A round vacuum chamber has a lid that swings up at the rear, and this block on the chamber's 304 stainless rim carries the hinge pin and stops the lid at 75°. Taken from the pin's axis, the rim (Ø348, 18 mm high) has its centre 196 mm in front and its top 4 mm below, with a lid of the same diameter on it; the lid's tongue, 50 mm wide, turns on a Ø12 x 90 pin, and when open its heel lies flat and level 16 mm below the axis, reaching 19 mm behind it. The pin bears up to 0.5 kN (0.4 from 0.1 bar of overpressure, 0.1 from the gas spring), the spring's 340 N push on the lid 192 mm to one side of the block's middle and so twist the hinge with 65 N m, the spring holds the heel down with 4 N m, the lid's earth strap ends here on an M5 screw, all this is in room air, and we build 40 coaters a year.

Pin, stop and earth point are asked for in one place, so one block of 304 stainless is milled for all three and welded to the rim. Both lugs are reamed in line. Each is 19.8 mm wide and their middles are 70.2 mm apart, so the spring's twist loads each with 65 N m / 70.2 mm = 0.93 kN, one up and one down. With half of the pin's 0.5 kN the worse one bears 1.18 kN, and the pin presses it with only 1180 N / (12 x 19.8 mm²) = 5 MPa.

The slot is 50.4 mm wide, 0.2 mm more than the tongue on each side. Its floor lies 16 mm below the pin and is the lid's stop. It is 12 mm thick and runs 22 mm behind the pin, so the heel's whole 19 mm land rests on it.

The front is hollowed to Ø348 to fit the rim. Its ledge ends 2 mm below the rim's top, out of the lid's way, and the lugs start almost 10 mm behind the lid's edge. An M5 hole in one lug takes a set screw that holds the pin; an M5 thread in the underside takes the strap.

The part in OpenSCAD (millimetres):

```openscad
// Hinge block. The origin lies on the pin.

$fn = 96;

PITCH = [[3, 0.5], [4, 0.7], [5, 0.8], [6, 1], [8, 1.25], [10, 1.5], [12, 1.75]];
CORE = [[3, 2.5], [4, 3.3], [5, 4.2], [6, 5], [8, 6.8], [10, 8.5], [12, 10.2]];
FRAME_H = 920;
FRAME_Z = 90;
FRAME_TOP = FRAME_Z + FRAME_H;
DECK_T = 6;
SKIN_T = 1;
DECK_Z = FRAME_TOP + DECK_T + SKIN_T;
RIM_D = 348;
FLOOR_T = 16;
SHELL_H = 386;
RIM_T = 18;
FLOOR_Z = DECK_Z + FLOOR_T;
RIM_Z = FLOOR_Z + SHELL_H;
LID_Z = RIM_Z + RIM_T;
HINGE_EARTH = [-35, 10];
EARTH_THREAD = 10.5;
HINGE_Y = 196;
HINGE_Z = 1441;
HINGE_PIN = 12;
KNUCKLE_R = 14;
HEEL = 16;
TONGUE_W = 50;
HINGE_W = 90;
KNUCKLE_ROUND = 4;
HINGE_LEDGE = LID_Z - HINGE_Z - 2;
HINGE_GAP = TONGUE_W + 0.4;
HINGE_FOOT = -HEEL - 12;
eps = 0.01;

module bore(d, z0, z1) {
    translate([0, 0, min(z0, z1)])
        cylinder(d = d, h = abs(z1 - z0));
}

// A blind thread from the face at z, downward if depth is positive; the drill runs on 1.5 pitches.
module tapped(d, z, depth) {
    way = sign(depth);
    bore(d, z + way * eps, z - depth);
    bore(lookup(d, CORE), z + way * eps, z - depth - 1.5 * lookup(d, PITCH) * way);
}

// The block seen along the pin: x is the part's y, y is its z.
module profile() {
    translate([-30, HINGE_FOOT])
        square([30 + KNUCKLE_R + 8, HINGE_LEDGE - HINGE_FOOT]);
    hull() {
        translate([-KNUCKLE_R, HINGE_FOOT])
            square([2 * KNUCKLE_R, HINGE_LEDGE - HINGE_FOOT]);
        for (side = [-1, 1])
            translate([side * (KNUCKLE_R - KNUCKLE_ROUND), KNUCKLE_R - KNUCKLE_ROUND])
                circle(KNUCKLE_ROUND);
    }
}

difference() {
    rotate([90, 0, 90])
        linear_extrude(HINGE_W, center = true)
            profile();

    // Gap for the tongue
    translate([-HINGE_GAP / 2, -30 - eps, -HEEL])
        cube([HINGE_GAP, 60 + 2 * eps, HEEL + KNUCKLE_R + eps]);

    // Seat against the rim
    translate([0, -HINGE_Y, 0])
        bore(RIM_D, HINGE_FOOT - eps, 0, $fn = 720);

    // Pin
    rotate([0, 90, 0])
        cylinder(d = HINGE_PIN, h = HINGE_W + 2 * eps, center = true);

    // Cross hole from the top down to the pin
    translate([(HINGE_W + TONGUE_W) / 4, 0, 0])
        bore(5, 0, KNUCKLE_R + eps);

    // Earth thread
    translate(HINGE_EARTH)
        tapped(5, HINGE_FOOT, -EARTH_THREAD);
}
```
